- Keeps a rubber belt from running sideways off a toothed wheel.
- Datum: the wheel's side face and axis. The wheel is 49.65 mm in radius, with a centring spigot 74.9 mm across and 1.3 mm high, and eight M4 threads on an 84 mm circle.
- The belt has a groove beside the wheel. Its floor lies at 49.65 mm radius and its mouth at 47.75 mm. At the floor it runs from 0.2 mm inside the datum face to 1.7 mm outside it, and widens by 10 degrees a side towards the mouth.
- A fixed plate stands 4.5 mm outside the datum face.
- Side force: 240 N at the rim.
- Quantity: 2,400 a year. Dust, grit and splashes.

A groove 1.9 mm wide calls for a thin rim, so the disc is a flat ring of 1.52 mm 6061-T6 sheet. That leaves 0.2 mm on each side at the groove's floor. The outside is 98.5 mm: the rim stands 1.5 mm in the groove and 0.4 mm off its floor, so the belt's weight rests on the wheel.

Laser cutting makes the blank; bore and rim are then milled to run true, and the rim's edges get 0.3 mm chamfers where the rubber rubs. The 75 mm bore centres on the spigot, and eight 4.5 mm holes take button heads, which stay 0.8 mm off the plate.

If one 45-degree sector takes all 240 N, it bends with 240 x 6.5 = 1,560 N mm. Across the screw hole that is about 140 MPa, roughly half of yield. The disc is tumbled and anodised.

The part in FreeCAD (millimetres):

```python
"""Side disc. The wheel's flange: it runs in a groove of the belt and keeps it on."""

import math
import FreeCAD as App
import Part
from FreeCAD import Vector

PITCH = 9.525
TOOTH_H = 1.9
CORD_TO_LAND = 0.38  # from the belt's pitch line to the land between its teeth, which rests on the wheel
GUIDE_H = 1.5  # of a rim in its groove; the tensioner slackens the belt enough to lift it off
WHEEL_TEETH = 33
PITCH_R = WHEEL_TEETH * PITCH / (2 * math.pi)
WHEEL_R = PITCH_R - CORD_TO_LAND
SPOKES = 8
RIM_PCD = 84
SPIGOT_D = 75
DISC_D = 2 * (WHEEL_R - TOOTH_H + GUIDE_H)
DISC_T = 1.52  # stock sheet
M4 = 4
CLEAR = {M4: 4.5}
EDGE = 0.3


def circle_of(pcd, count, start=0):
    turns = [math.radians(start + 360 * k / count) for k in range(count)]
    return [(pcd / 2 * math.cos(t), pcd / 2 * math.sin(t)) for t in turns]


RIM_AT = circle_of(RIM_PCD, SPOKES)


def rims(part, *rings):
    """The circular edges about Z with these (diameter, height)."""
    circles = [e for e in part.Edges if isinstance(e.Curve, Part.Circle)]
    return [e for e in circles for d, z in rings if abs(2 * e.Curve.Radius - d) < 0.005 and (e.Curve.Center - Vector(0, 0, z)).Length < 0.005]


disc = Part.makeCylinder(DISC_D / 2, DISC_T)
disc = disc.makeChamfer(EDGE, rims(disc, (DISC_D, 0), (DISC_D, DISC_T)))
holes = [Part.makeCylinder(SPIGOT_D / 2, DISC_T + 2, Vector(0, 0, -1))]
holes += [Part.makeCylinder(CLEAR[M4] / 2, DISC_T + 2, Vector(x, y, -1)) for x, y in RIM_AT]
disc = disc.cut(holes)

result = disc
Part.show(result)
```
